- Stores oil on the floor of a sewing head, wipes the needle bar and wets the connecting rod's lower end at every stroke.
- Two equal pieces are stacked to make the pad; this is one of them.
- Datum: the needle bar's axis at the floor. The bar is 8 mm across and slides upright through the pad, 40 mm at up to 3,000 strokes a minute.
- At the bottom of its stroke the rod's round end comes down to 15 mm above the floor, 8.8 to 16.8 mm behind the axis. It should just dip in. The bar's clamp, from 11 mm ahead of the axis to 8.7 behind it, comes down to 14.5.
- A 3 mm oil wick ends 8 mm right of the axis, 12 behind it and 8 above the floor.
- Another bar's side stands 19 mm to the left; the head's open front is 15 mm ahead.
- A bevel gear 17.4 mm across turns on an upright axis 18 mm to the left and 24 behind; its teeth lie 6 to 11 mm above the floor.
- 600 a year.

The pad has to hold oil and yield when the rod touches it, so it is felt. A laser cuts the outline and the hole from sheet with no die.

Two layers of 8 mm make 16 mm. The rod's end comes down to 15, so it dips 1 mm, and the clamp 1.5: enough to take oil without hammering the pad. The wick ends at the seam between the layers and feeds both.

Each piece is 16 x 24 mm. It reaches 8 mm to the right, to meet the wick, and 17 mm to the rear, to lie under the rod's full width. In front it ends 7 mm from the axis, well inside the opening. On the left, 11 mm stay free to the next bar. The gear is nearer: its teeth pass the rounded rear left corner at about 4.3 mm, so the pad has less room to grow there than the bar alone would leave.

The hole is 8 mm, the same as the bar, so the felt touches it all round and wipes it. The corners have a 2 mm radius.

The part in CadQuery (millimetres):

```python
"""Wrist felt. Two layers wipe the needle bar, and the connecting rod's small end dips into them at every stitch."""

import cadquery as cq

BAR_D = 8
WRIST_FELT = (-8, 8, -7, 17, 8)

x0, x1, y0, y1, height = WRIST_FELT

felt = (
    cq.Workplane("XY")
    .center((x0 + x1) / 2, (y0 + y1) / 2)
    .rect(x1 - x0, y1 - y0)
    .extrude(height)
    .edges("|Z")
    .fillet(2)
    .cut(cq.Workplane("XY").circle(BAR_D / 2).extrude(height))
)

result = felt
```
